- Spans two upright cheeks and carries an air cylinder that presses downward.
- Datum: cylinder axis, and the top face on which the cylinder stands.
- Cylinder: 54.5 square; centring boss 27.96 × 2; four M6 threads, 12 deep, on a 38 square turned by 30°.
- A 22 mm shank on the cylinder's rod moves through the middle.
- Cheeks: inner faces at x ±43, 15 thick. On a line 6 below the datum face they have 5.5 holes at y 0, ±42, and 5 mm pins standing 8 inward at y ±25.
- Three hose and cable saddles on top: M4 at (−32, −34), (−33, 34), (14, 45).
- Load: 625 N upward from the cylinder. The axis must stay true to the cheeks.
- Free length: y ±100.
- 60 a year.

A plain milled plate of 6061 is enough here: 86 × 110 × 12. Taken as a beam across the cheeks, 625 × 86 / 4 ≈ 13,400 N mm on about 75 mm of remaining width gives 7 MPa. The thickness also puts the cheeks' screws and pins in the middle of the edge.

One bore of 28 does two jobs: its top centres the cylinder's boss, and it clears the 22 mm shank by 3 all round.

The cylinder's screws come from below, with heads sunk 6.3. Their counterbores lie close to the middle edge threads, so those M5 threads are only 11.5 deep; a longer core hole would break into them. An M5 × 25 through the cheek still gets 10 of thread.

The pins place the bridge, and the six edge screws only clamp it.

The model, in OpenSCAD:

```openscad
// Bridge. The origin lies on the cylinder's axis at the underside; the cylinder stands on the top face, z = BRIDGE_T.

$fn = 96;
eps = 0.01;

// Metric screws: [size, value]
PITCH = [[3, 0.5], [4, 0.7], [5, 0.8], [6, 1], [8, 1.25], [10, 1.5], [12, 1.75]];
CORE = [[3, 2.5], [4, 3.3], [5, 4.2], [6, 5], [8, 6.8], [10, 8.5], [12, 10.2]];
CLEAR = [[3, 3.4], [4, 4.5], [5, 5.5], [6, 6.6], [8, 9]];
COUNTERBORE = [[3, 6.5], [4, 8], [5, 10], [6, 11], [8, 14.5]];

SIDES = [-1, 1];
DOWEL_D = 5;  // ISO 2338, half in each piece
DOWEL_L = 16;
DOWEL_SLIP = DOWEL_D + 0.02;
DOWEL_HOLE = DOWEL_L / 2 + 2;
CHEEK_X = 50.5;
CHEEK_T = 15;
BRIDGE_W = 2 * CHEEK_X - CHEEK_T;
BRIDGE_T = 12;
BRIDGE_L = 110;
BRIDGE_BORE = 28;
BRIDGE_HOLES = [-42, 0, 42];
BRIDGE_DOWEL_Y = [-25, 25];
BRIDGE_THREAD = 11.5;
CYLINDER_TURN = 30;
CYLINDER_PITCH = 38;
CYLINDER_SCREWS = circle_of(CYLINDER_PITCH / sqrt(2), 4, 45 + CYLINDER_TURN);
BRIDGE_TIES = [
    [-32, -34],  // hose front
    [-33, 34],   // hose rear
    [14, 45],    // stroke sensor
];

function polar(r, angle) = [r * cos(angle), r * sin(angle)];

function circle_of(r, count, start = 0) =
    [for (k = [0 : count - 1]) polar(r, start + k * 360 / count)];

// Depth of the counterbore for a socket cap screw.
function sink(size) = size + 0.3;

// Places on both sides, at half the thickness.
module flanks(x, ys) {
    for (s = SIDES, y = ys)
        translate([s * x, y, BRIDGE_T / 2])
            rotate([0, s * 90, 0])
                children();
}

// Holes open at z = 0 and go down.
module drill(d, deep) {
    translate([0, 0, -deep])
        cylinder(d = d, h = deep + eps);
}

module tap_blind(size, deep) {
    drill(size, deep);
    drill(lookup(size, CORE), deep + 3 * lookup(size, PITCH));
}

module counterbore(size, through) {
    drill(lookup(size, CLEAR), through);
    drill(lookup(size, COUNTERBORE), sink(size));
}

module bridge() {
    difference() {
        translate([-BRIDGE_W / 2, -BRIDGE_L / 2, 0])
            cube([BRIDGE_W, BRIDGE_L, BRIDGE_T]);

        translate([0, 0, BRIDGE_T])
            drill(BRIDGE_BORE, BRIDGE_T + eps);

        for (p = CYLINDER_SCREWS)
            translate(p)
                rotate([180, 0, 0])
                    counterbore(6, BRIDGE_T + eps);

        flanks(BRIDGE_W / 2, BRIDGE_HOLES)
            tap_blind(5, BRIDGE_THREAD);

        flanks(BRIDGE_W / 2, BRIDGE_DOWEL_Y)
            drill(DOWEL_SLIP, DOWEL_HOLE);

        for (tie = BRIDGE_TIES)
            translate([tie[0], tie[1], BRIDGE_T])
                tap_blind(4, 7.5);
    }
}

bridge();
```
